- Fills the gap round a sensor, lamp or key lock where it looks out through a body panel.
- Zero is the panel's outer face. The panel is 3 mm ASA with a 36 mm hole.
- The unit behind is a 30 mm barrel on its own carrier. Its front edge lies 2 to 4 mm inside the outer face.
- The panel is put on after the barrels, over three or four of them at once. The outermost stand 284 mm from the middle of the panel's screws, 166 across and 230 down, and the carrier is aluminium.
- Ultrasonic and camera units need a free view outward.
- Rain and sun; no load.
- 350 a year.

The ring belongs to the panel, so that it comes off with it. It is 35.8 mm outside, which leaves 0.1 mm all round for adhesive in the 36 mm hole, and it lies flush with the outer face.

Inside it is 33 mm, a gap of 1.5 mm round the barrel, which leaves a wall of 1.4 mm. The panel goes on over several barrels at once, so the rear edge opens to 34 mm as a lead-in. The ring is 8 mm deep, 5 of them behind the panel, so it still surrounds a barrel whose front lies 4 mm in. In front the bore flares to 33.6 mm over 2 mm, which keeps the edge out of the view.

Sun and frost set the gap. ASA grows by about 0.07 mm per metre and kelvin more than aluminium, so 40 K shift the outermost ring by 0.07 x 0.284 x 40 = 0.80 mm against its barrel. The barrel's M16 neck can also sit 0.25 mm off centre in the carrier's 16.5 mm hole, and the ring 0.1 mm in the panel's, which makes 1.15 mm. A neat gap of 0.3 mm would fall 0.85 mm short, and the ring would press on the barrel; 1.5 mm leaves 0.35 mm to spare. The panel's screws have 0.65 mm of play in their holes, so the gaps round the barrels are evened out before the screws are tightened.

At 350 a year a mould for so small a ring could be argued for. Printed in PA12 powder, many nest in one build with other parts, and nothing has to be paid for beforehand.

The model, in build123d:

```python
"""Port ring."""

import math
from build123d import *

PORT = 36


def outline(corners):
    """A face through corners (u, v) or (u, v, radius)."""
    area = sum(a[0] * b[1] - b[0] * a[1] for a, b in zip(corners, [*corners[1:], corners[0]]))
    corners = list(corners if area > 0 else reversed(corners))
    points, turns = [Vector(*c[:2]) for c in corners], []
    for k, (corner, here) in enumerate(zip(corners, points)):
        if len(corner) < 3 or not corner[2]:
            turns.append([here])
            continue
        back, on = (points[k - 1] - here).normalized(), (points[(k + 1) % len(points)] - here).normalized()
        half, r = math.radians(back.get_angle(on)) / 2, corner[2]
        turns.append([here + back * r / math.tan(half), here + (back + on).normalized() * (r / math.sin(half) - r), here + on * r / math.tan(half)])
    edges = []
    for turn, following in zip(turns, [*turns[1:], turns[0]]):
        if len(turn) == 3:
            edges.append(Edge.make_three_point_arc(*turn))
        if (following[0] - turn[-1]).length > 1e-6:
            edges.append(Edge.make_line(turn[-1], following[0]))
    return Face(Wire(edges))


def turned(profile):
    """A half section of corners (radius, z) revolved about z."""
    with BuildPart(mode=Mode.PRIVATE) as part:
        with BuildSketch(Plane.XZ):
            add(outline(profile))
        revolve(axis=Axis.Z)
    return part.part


with BuildPart() as part:
    # 1.5 clear of the barrel, for the panel's growth in the sun
    add(turned([(PORT / 2 - 0.1, 0), (PORT / 2 - 1.2, 0), (16.5, -2), (16.5, -7), (17, -8), (PORT / 2 - 0.1, -8)]))

result = part.part
```
